This bracket carries a 1.8 kg walking robot on its left foot. From the ankle's roll axis, which runs front to back 27 mm above the sole's seat, it mates behind with a horn whose face is 19 back: four M3 threads on a 14 circle, screw heads 3.2 high, and a 5.6 mm head in the middle. In front, a plastic bush of 9 mm turns on the axis and is pressed into the bracket at 19 forward. Below, four M3 screws come up through the sole at 11 forward and 11 back, each 5 inboard and 11 outboard. The ankle housing between is 32 thick, rolls 25° both ways and comes down to 24 below the axis. The shoe's opening leaves 24.2 in front, 24.6 behind, 13.2 inboard and 42.2 outboard. A blocked ankle gives 1.5 N m about the roll axis or the pitch axis across it. Yearly quantity: 3,000.

Behind the horn there is 24.6 - 19 - 3.2 = 2.4 mm for the cheek. A plastic one as stiff as thin aluminium would need over 4 mm, so I bend a U from 1.5 mm aluminium 5052, which takes an inner radius of 1.5. It is laser-cut and anodised.

Blocked pitch puts 1.5 / 0.0395 = 38 N on each cheek, and half the weight adds 9 N. The cheek stands 8.75 mm beyond the sole's screws, so the base bends with 47 x 8.75 = 410 N mm. On 31.3 mm of width between the holes that gives about 35 MPa, far below yield.

Blocked roll is worse, as the horn turns the rear cheek alone. At worst the cheek tips on the base's inboard edge, and the outboard screw, 22.8 mm from it, holds with 1.5 / 0.0228 = 66 N. On the 16 - 4.25 = 11.75 mm of width round that screw, 66 x 8.75 = 578 N mm gives about 130 MPa. 5052 in temper H32 yields at 160 or more, so the base holds, and the sheet must be of that temper.

The cheeks stand 38 apart inside. The rear one has a 7 mm hole and four of 3.2 for the horn; the front one has a 9 mm hole for the bush. Clinch nuts in four 4.25 holes give the sole's screws real threads in thin sheet. The nuts' shanks measure up to 4.22, so holes of 4.2 would be 0.05 too small: these are cut to +0.08 and -0. The cheeks' tops slope down outboard.

CAD program (build123d, mm):

```python
"""Foot bracket left."""

import math
from build123d import *

RIB_DRAFT = 0.55  # degrees, on ribs, posts and pockets
ANKLE_Z = 31
HORN_TOP = 19
HORN_PCD = 14
HORN_HOLES = [(a * HORN_PCD / 8 ** 0.5, b * HORN_PCD / 8 ** 0.5) for a in (1, -1) for b in (1, -1)]
HORN_SCREW_ROOM = 7
M3_CLEAR = 3.2
BRACKET_T, BRACKET_BEND, BRACKET_Z, BRACKET_R, BRACKET_OUT, BRACKET_SLOPE = 1.5, 1.5, 4, 11.8, 28, 28
BRACKET_SCREWS = [(x, y) for x in (-11, 11) for y in (-5, 11)]
BUSH_D = 9
CLINCH_HOLE = 4.25  # +0.08, -0


def tan(degrees):
    return math.tan(math.radians(degrees))


def outline(points, grow=0.0, z=0.0):
    """The closed outline through corners (x, y, radius), moved outward by grow."""
    corners = [Vector(p[0], p[1], z) for p in points]
    turn = math.copysign(1, sum(a.X * b.Y - a.Y * b.X for a, b in zip(corners, corners[1:] + corners[:1])))
    edges, ends = [], []
    for k, corner in enumerate(corners):
        a, b = (corner - corners[k - 1]).normalized(), (corners[(k + 1) % len(corners)] - corner).normalized()
        bend = math.atan2(a.cross(b).Z, a.dot(b))
        corner += Vector(a.Y + b.Y, -a.X - b.X) * (turn * grow / (1 + a.dot(b)))
        r = points[k][2] and max(points[k][2] + grow * turn * math.copysign(1, bend), 0.2)
        reach = r * abs(math.tan(bend / 2))
        ends.append((corner - a * reach, corner + (b - a).normalized() * (r / math.cos(bend / 2) - r), corner + b * reach))
    for k, (start, middle, end) in enumerate(ends):
        if (start - ends[k - 1][2]).length > 1e-6:
            edges.append(Edge.make_line(ends[k - 1][2], start))
        if points[k][2]:
            edges.append(Edge.make_three_point_arc(start, middle, end))
    return Wire(edges)


def peg(x, y, d, z0, z1, draft=RIB_DRAFT):
    """A round of diameter d at z0, drawn to z1; with a positive draft it narrows toward +z."""
    low, high = sorted([(z0, d / 2), (z1, d / 2 - (z1 - z0) * tan(draft))])
    base = Plane((x, y, low[0]), x_dir=(0.6, 0.8, 0), z_dir=(0, 0, 1))
    return Solid.make_cone(low[1], high[1], high[0] - low[0], base) if draft else Solid.make_cylinder(d / 2, high[0] - low[0], base)


def handed(shape, side):
    """The shape itself, or for side -1 its mirror image across the XZ plane."""
    return shape if side > 0 else shape.mirror(Plane.XZ)


def cut(*tools):
    add(tools, mode=Mode.SUBTRACT, clean=False)


def bracket_cheek():
    """A cheek's outline: across the foot, and up from the bracket's underside."""
    r, up = BRACKET_R, ANKLE_Z - BRACKET_Z
    crown = up + r / math.cos(math.radians(BRACKET_SLOPE))
    return [(-r, 0, 0), (BRACKET_OUT, 0, 0), (BRACKET_OUT, crown - BRACKET_OUT * tan(BRACKET_SLOPE), 6), (-r, crown + r * tan(BRACKET_SLOPE), r)]


side = 1

up, wide = ANKLE_Z - BRACKET_Z, HORN_TOP + BRACKET_T
with BuildPart() as part:
    with BuildSketch(Plane.XZ):
        RectangleRounded(2 * wide, 100, BRACKET_BEND + BRACKET_T, align=(Align.CENTER, Align.MIN))
        with Locations((0, BRACKET_T)):
            RectangleRounded(2 * HORN_TOP, 97, BRACKET_BEND, align=(Align.CENTER, Align.MIN), mode=Mode.SUBTRACT)
    extrude(amount=50, both=True)
    with BuildSketch(Plane.YZ):
        add(Face(outline(bracket_cheek())))
    extrude(amount=30, both=True, mode=Mode.INTERSECT)
    with BuildSketch(Plane.YZ):  # the front cheek takes the bush
        with Locations((0, up)):
            Circle(BUSH_D / 2)
    extrude(amount=30, mode=Mode.SUBTRACT)
    with BuildSketch(Plane.YZ):  # the rear cheek is screwed to the horn
        with Locations((0, up)):
            Circle(HORN_SCREW_ROOM / 2)
            with Locations(*HORN_HOLES):
                Circle(M3_CLEAR / 2)
    extrude(amount=-30, mode=Mode.SUBTRACT)
    cut(*[peg(x, y, CLINCH_HOLE, -1, 3, 0) for x, y in BRACKET_SCREWS])

result = handed(part.part, side)
```
